Design the upper shelf in the electronics bay of a small spraying drone, 300 a year. It rests on six M3 posts at x = ±80 and y = -88, 40 and 88 mm from the bay's centre, and carries a flight controller (56 by 42 mm, centred at 0, 20), a 2.4 GHz radio receiver (24 by 40 mm, at -62, 20) and a small raised shelf on two M4 screws at (±32, 90), about 0.1 kg in all. Two frame tubes, 28 mm thick, cross the bay at its own height at y = ±120. The canopy is lowered over it with four blocks whose inner faces are at x = ±87, y = ±72. Leads rise from below at (0, -20) and (10, -60), and a cable clamp at (±17, -72) is tightened from above.

The load is only 0.1 kg, so the neighbours set this part's shape. The tubes leave 212 mm between them; a length of 200 mm keeps 6 mm clear at each end. The canopy's blocks pass at x = ±87, so the deck is 172 mm wide and clears them by 1 mm.

I rout it from 2 mm phenolic laminate. It is flat, needs no tool, doesn't conduct under the electronics, and lets the receiver's radio signal through, which an aluminium sheet would block.

A 96 by 76 mm hatch, centred at (0, -46), passes both leads and lets a key reach the clamp's screws. It ends at y = -8, just in front of the flight controller. The hatch and the outer corners have a 10 mm radius, which suits the router. Six 3.4 mm holes take the post screws, and two 4.5 mm holes the raised shelf.

The model, in CadQuery:

```python
"""Deck."""

import cadquery as cq

CLEAR_M3 = 3.4
CLEAR_M4 = 4.5
PLATE_T = 2
POSTS = [(x, y) for x in (-80, 80) for y in (-88, 40, 88)]
DECK_W = 172
DECK_L = 200
HATCH_Y, HATCH_W, HATCH_L = -46, 96, 76
SHELF_SCREWS = [(s * 32, 90) for s in (-1, 1)]

sketch = (
    cq.Sketch()
    .rect(DECK_W, DECK_L)
    .vertices()
    .fillet(10)
    .reset()
    .face(
        cq.Sketch().rect(HATCH_W, HATCH_L).vertices().fillet(10).moved(cq.Location((0, HATCH_Y, 0))),
        mode="s",
    )
    .push(POSTS)
    .circle(CLEAR_M3 / 2, mode="s")
    .reset()
    .push(SHELF_SCREWS)
    .circle(CLEAR_M4 / 2, mode="s")
    .reset()
)

result = cq.Workplane("XY").placeSketch(sketch).extrude(PLATE_T)
```
